This hub joins three things on one line in an electric cylinder: a hollow motor rotor, a ball screw and the thrust bearings. Measured from its front end, the rotor's 30 mm bore covers the first 7 mm, and the rotor is 33 mm outside. Two bearings of 17 mm bore sit from 10 to 34 mm, held by an M17 × 1 nut 5 mm long; their inner rings are about 24.5 mm across. The screw's 1:10 taper enters from the front, 12.5 mm across at the datum and 19 mm long, and an M10 nut on the hub's rear face at 40 mm draws it in with 9 kN. A 27 mm bumper loads the front with up to 8 kN. A fixed ring of 34 mm bore surrounds the hub ahead of the bearings. It turns at 3,660 rpm with up to 4.5 N m and 1,650 N of thrust. Plan for 1,000 a year.

Any error between taper, journal and rotor seat becomes run-out at the far end of the screw or rotor, so all three are ground in one line. Heat-treated 42CrMo4 bar gives a strong thin wall without distortion from later hardening.

The rotor seat is 30.04 mm, a light press. A 33 mm flange, 2 mm thick, stops the rotor and turns 0.5 mm clear of the fixed ring. The bearing shoulder is only 23 mm across, so it touches the inner ring alone.

Behind the taper the bore continues at 10.5 mm for the screw's M10 thread. The smallest section is the thread relief, 15.5 mm outside: π/4 × (15.5² − 10.5²) = 102 mm², where the 9 kN draw force gives 88 MPa. The wall round the taper is stressed more. The cones touch over 18 mm, at 11.5 mm across on average; with friction of 0.12 the same 9 kN presses them together with 9,000 / (π × 11.5 × 18 × (0.05 + 0.12)) = 81 MPa. Where the outside drops to 17 mm, that gives a hoop stress of 81 × (17² + 11.5²) / (17² − 11.5²), about 220 MPa, a third of the steel's yield strength of at least 650 MPa. A recess 27.2 mm wide and 1 mm deep in the front face centres the bumper.

The model, in FreeCAD:

```python
"""Rotor hub."""

import FreeCAD as App
import Part
from FreeCAD import Vector

BREAK = 0.3  # broken edge
LEAD_IN = 0.5
RELIEF_W, RELIEF_CUT = 2, 1.5  # thread relief: its width, and its depth on the diameter
GLAND_DEPTH = 1.15
GLAND_W = 2
STATOR_BORE = 38
MAGNET_T = 1.8
AIR_GAP, BAND_T = 0.5, 0.2
ROTOR_OD = STATOR_BORE - 2 * AIR_GAP
ROTOR_D = ROTOR_OD - 2 * (BAND_T + MAGNET_T)  # the magnets' seat
THRUST_BEARING = (17, 40, 12)
X_PAIR = 399
X_PAIR_END = X_PAIR + 2 * THRUST_BEARING[2]
X_HUB, HUB_L = 389, 40
HUB_SEAT_D, HUB_SEAT_L, HUB_PRESS = 30, 7, 0.04
HUB_FLANGE_L, HUB_SHOULDER_D = 2, 23
HUB_FLANGE, HUB_SHOULDER = HUB_SEAT_L + HUB_FLANGE_L, X_PAIR - X_HUB  # from the hub's front end
HUB_RELIEF = X_PAIR_END - X_HUB - RELIEF_W - LEAD_IN
TAPER_D, TAPER_L, TAPER = 12.5, 20, 1 / 10  # both cones are ground to gauges: within 0.2 along the axis, 80% contact, true to 0.01
HUB_BORE = TAPER_D - TAPER * TAPER_L
HUB_RECESS_D, HUB_RECESS = 27.2, 1  # centres the bumper, which has room to bulge
TAPER_MOUTH = TAPER_D - TAPER * HUB_RECESS


def chamfered(outline):
    """The corners (diameter, z) of a turned outline; a third number chamfers that corner."""
    corners = []
    for k, (d, z, *size) in enumerate(outline):
        for other in (outline[k - 1], outline[(k + 1) % len(outline)]) if size else ():
            way = Vector((other[0] - d) / 2, other[1] - z, 0).normalize() * size[0]
            corners.append((d + 2 * way.x, z + way.y))
        if not size:
            corners.append((d, z))
    return corners


def half_section(*outline):
    """The face to revolve about z."""
    points = [Vector(d / 2, 0, z) for d, z in chamfered(outline)]
    return Part.Face(Part.makePolygon(points + points[:1]))


def groove(d, z, width=GLAND_W, depth=GLAND_DEPTH):
    """A groove round a spigot, from z on; for an O-ring unless its sizes are given."""
    return half_section((d, z), (d, z + width), (d - 2 * depth, z + width), (d - 2 * depth, z))


journal, seat = THRUST_BEARING[0], HUB_SEAT_D + HUB_PRESS
hub = half_section(
    (TAPER_MOUTH, HUB_RECESS), (HUB_RECESS_D, HUB_RECESS), (HUB_RECESS_D, 0), (seat, 0, LEAD_IN), (seat, HUB_SEAT_L), (ROTOR_D, HUB_SEAT_L), (ROTOR_D, HUB_FLANGE, BREAK),
    (HUB_SHOULDER_D, HUB_FLANGE), (HUB_SHOULDER_D, HUB_SHOULDER), (journal, HUB_SHOULDER), (journal, HUB_L, LEAD_IN),
    (HUB_BORE, HUB_L), (HUB_BORE, TAPER_L)).revolve(Vector(0, 0, 0), Vector(0, 0, 1), 360)
relief = groove(journal, HUB_RELIEF, RELIEF_W, RELIEF_CUT / 2).revolve(Vector(0, 0, 0), Vector(0, 0, 1), 360)

result = hub.cut(relief)
Part.show(result)
```
